Two upright tubes in a serving robot need a bolting face on top, and one part should serve both. The first tube is 40 mm square and carries the arms; the second is 25 mm round and carries the head. Each cap is welded on centrally.

On both, the next piece is held by two M8 screws from above, 60 mm apart along the robot's length. The screws reach up to 10 mm below the seating face, beside the tube.

The square tube's cap passes on a forward moment of 79 N m from a loaded tray; the round one sees only the head. A neck collar with an 80 mm bore must be lowered over the round tube's cap. The tubes are powder coated after welding and must be able to vent. That makes 200 caps a year.

The collar sets the outline. The two screws are 60 mm apart and need metal round them, yet everything must pass an 80 mm bore. A plate of 48 x 78 mm with corners of 22 mm radius does it: its farthest points lie on a circle of about 78 mm. The width of 48 mm leaves 4 mm each side of the square tube for the weld.

I cut it by laser from 8 mm mild steel and tap two M8 threads, each one diameter deep. The tray's moment pulls one screw with 79/0.060 = 1,320 N. That acts 10 mm outside the square tube's face and bends the plate to about 26 MPa. The screw ends come out beside either tube, 2 mm below the plate, and have room there. Much longer screws won't do: behind the square tube the robot's main board begins 18 mm below the seating face, in line with the rear screw.

A 12 mm hole in the centre vents the tube.

CAD program (CadQuery, mm):

```python
"""Tube cap."""

import cadquery as cq

END_T = 8
YOKE_BOLTS = 60
FLANGE = (48, 78)
FLANGE_R = 22

d = 8

result = (
    cq.Workplane("XY")
    .box(*FLANGE, END_T, centered=(True, True, False))
    .edges("|Z")
    .fillet(FLANGE_R)
    .faces(">Z")
    .workplane(origin=(0, 0, END_T))
    .hole(12)  # vents the tube
    .pushPoints([(0, -YOKE_BOLTS / 2), (0, YOKE_BOLTS / 2)])
    .hole(d)
)
```
